- Holds a gripper's magnets and sets their gap to a thin floor; slides in an 85 mm bore.
- Datum: its landing face, z up. It lands on a step of 81 mm inside diameter; the floor is at −1.95, the magnet faces at −1.75.
- Eight wedges, first at 22.5°: 14 high, outer R40, nose and corners R2, flanks 3.1 off the blocks' centrelines; ends set back to R39, nose R3, over 3 mm.
- Eight blocks between them, 29.5 x 6 x 11.5 high, edges chamfered 0.3, from R9.2 outwards.
- A steel plate, 82 x 3, backs the wedges at z = 12.3. A piston spigot, 11.9 across, ends at 3.4, held by an M6 countersunk screw from below.
- Guide band: 82.4 inside, 5 wide. Key: 4 mm, radial, at −135°, z = 2.7.
- Air arrives at −45° and must get underneath when landed.
- Magnets pull 1,600 N. Chips may dent the floor.
- 400 a year.

Anything magnetic here would short the magnets, so the carrier is 6061-T6, turned from both sides, milled and hard anodised.

The wedges drop in from the back. Their shoulders rest on ledges at their outer edge and nose, which carry 1,600/8 = 200 N for each wedge, so the pull doesn't depend on glue. The blocks enter from the front and stop against 2.5 mm thick spokes.

The plate's seat, 82.3 mm across, is at z = 12.3. Landing rim and seat are held to 0.02 mm of each other, since that distance helps to set the gap. A 25 mm hub reaches z = −1.85, 0.1 mm off the floor, so a dented floor meets it before the magnets. The screw head is sunk 0.2 mm into it.

The outside is 84.4 mm, with the band's groove above the key's hole. At −45° a notch, 4 wide and 1.6 high, lets air under the seated rim.

CAD program (CadQuery, mm):

```python
"""Magnet carrier; origin in the middle of its landing face. The bars' pockets lie at 0, 45, 90 ... degrees, the poles' between them.

STEP_Z, KEY_Z, POLE_FACE_Z and PLATE_Z count from the gripping face: the floor's underside, 4 mm below the landing face.
"""

import math
import cadquery as cq

BORE = 85  # H8
EDGE = 0.3  # small lead-in chamfers
FLOOR = 2.05  # bears the full pressure with no work under it, at about half its yield stress
STEP_Z = 4  # the magnet carrier lands here
AIRWAY = (3.5, BORE / 2, -45)  # diameter, radius, angle: leads the lower port's air down past the guide band
KEYWAY = (5, BORE / 2 - 0.4, -135)  # keeps the piston from turning, so that a bar magnet always faces the sensor slot
KEY_D, KEY_Z = 4, 6.7  # the key that runs in it, and its height above the gripping face
POLES = 8
POLE_T, POLE_R = 14, 2  # height, and radius of the outer corners
POLE_BODY, POLE_END = (80, 2), (78, 3)  # ring diameter and nose radius; both ends are set back, which leaves a shoulder
POLE_STEP = 3  # from each face to its shoulder
BAR_L, BAR_W, BAR_H, BAR_FROM = 29.5, 6, 11.5, 9.2  # length, width, height, radius of the inner end
BAR_TO = BAR_FROM + BAR_L
GLUE_LINE, BOND = 0.1, 0.05  # epoxy beside the magnets, and on their seats
AIR_GAP = 0.2  # between magnets and floor when on
POLE_FACE_Z = FLOOR + AIR_GAP
PLATE_D = 82
PLATE_Z = POLE_FACE_Z + POLE_T + BOND
PISTON_D = BORE - 0.6  # of carrier and piston
RIM_EDGE = 0.2
LEDGE_Z = POLE_FACE_Z + POLE_STEP - BOND - STEP_Z
SPOKE_Z = POLE_FACE_Z + BAR_H + BOND - STEP_Z
PLATE_SEAT_Z = PLATE_Z - STEP_Z
PLATE_SEAT_D, CARRIER_H = PLATE_D + 0.3, PLATE_SEAT_Z + 2.5
BAR_POCKET_L, BAR_POCKET_W, BAR_POCKET_R = BAR_L + 1.2, BAR_W + 1, 2.1  # its corners place the bar
ANVIL_D, ANVIL_GAP = 25, 0.1  # the hub backs the floor before it can reach the magnets, if a chip presses it in
ANVIL_Z = FLOOR + ANVIL_GAP - STEP_Z
PILOT_D, PILOT_Z = 12, 3  # takes the piston's spigot
NOTCH_W, NOTCH_DEPTH = 4, 1.6  # lets the air under the landed rim
KEY_L = PISTON_D / 2 + KEY_D / 2 - BAR_TO
SCREW_HEAD_D = 13.44
SCREW_HOLE, SCREW_SUNK = 6.6, 0.2
COUNTERSINK_D = SCREW_HEAD_D + 2 * SCREW_SUNK
BAND_W, BAND_T = 5, 1.2  # two guide bands keep the metal off the bore under a one-sided pull
BAND_OD = BORE - 0.2
BAND_PLAY = 0.2
BAND_ID = BAND_OD - 2 * BAND_T
LOWER_BAND = (BAND_ID, 5.6, BAND_W + BAND_PLAY)  # groove in the carrier: diameter, lower flank, width


def pole_outline(ring_d, nose_r, room=0):
    """A pole's outline about +x, between two bars, with this much room all round."""
    half = math.pi / POLES
    beside = BAR_W / 2 + GLUE_LINE - room
    tip = beside / math.sin(half)
    ring_r = ring_d / 2 + room
    angle = half - math.asin(beside / ring_r)  # of the outer corners
    x, y = ring_r * math.cos(angle), ring_r * math.sin(angle)
    return (
        cq.Sketch()
        .segment((tip, 0), (x, -y))
        .arc((x, -y), (ring_r, 0), (x, y))
        .close()
        .assemble()
        .vertices(">X").fillet(POLE_R + room)
        .reset()
        .vertices("<X").fillet(nose_r + room)
        .reset()
    )


rim, seat, anvil, pilot, hole = PISTON_D / 2, PLATE_SEAT_D / 2, ANVIL_D / 2, PILOT_D / 2, SCREW_HOLE / 2
band_d, band_z, band_w = LOWER_BAND
window, pocket = pole_outline(*POLE_END, GLUE_LINE), pole_outline(*POLE_BODY, GLUE_LINE)

carrier = (
    cq.Workplane("XZ")
    .polyline([
        (hole, ANVIL_Z + COUNTERSINK_D / 2 - hole), (COUNTERSINK_D / 2, ANVIL_Z), (anvil, ANVIL_Z), (anvil, 0),  # hub
        (rim - RIM_EDGE, 0), (rim, RIM_EDGE),  # ring
        (rim, band_z), (band_d / 2, band_z), (band_d / 2, band_z + band_w), (rim, band_z + band_w),  # guide band
        (rim, CARRIER_H - EDGE), (rim - EDGE, CARRIER_H),
        (seat + EDGE, CARRIER_H), (seat, CARRIER_H - EDGE), (seat, PLATE_SEAT_Z),
        (pilot + EDGE, PLATE_SEAT_Z), (pilot, PLATE_SEAT_Z - EDGE), (pilot, PILOT_Z), (hole, PILOT_Z),
    ])
    .close()
    .revolve(360, (0, 0, 0), (0, 1, 0))
)

for outline, floor in ((window, ANVIL_Z), (pocket, LEDGE_Z)):  # for the poles
    pole = cq.Workplane("XY", origin=(0, 0, floor)).placeSketch(outline).extrude(PLATE_SEAT_Z - floor)
    for i in range(POLES):
        carrier = carrier.cut(pole.rotate((0, 0, 0), (0, 0, 1), (i + 0.5) * 360 / POLES))

bars = (  # for the bars
    cq.Workplane("XY", origin=(0, 0, ANVIL_Z))
    .polarArray(BAR_FROM + BAR_L / 2, 0, 360, POLES)
    .rect(BAR_POCKET_L, BAR_POCKET_W)
    .extrude(SPOKE_Z - ANVIL_Z)
    .edges("|Z")
    .fillet(BAR_POCKET_R)
)
carrier = carrier.cut(bars)

notch = (  # air notch
    cq.Workplane("XY")
    .box(2 * BAR_W, NOTCH_W, NOTCH_DEPTH, centered=(True, True, False))
    .translate((rim, 0, 0))
    .rotate((0, 0, 0), (0, 0, 1), AIRWAY[2])
)
key_seat = (  # the key's seat
    cq.Workplane("YZ", origin=(rim, 0, KEY_Z - STEP_Z))
    .circle(KEY_D / 2)
    .extrude(KEY_L, both=True)
    .rotate((0, 0, 0), (0, 0, 1), KEYWAY[2])
)
carrier = carrier.cut(notch).cut(key_seat)

result = carrier
```
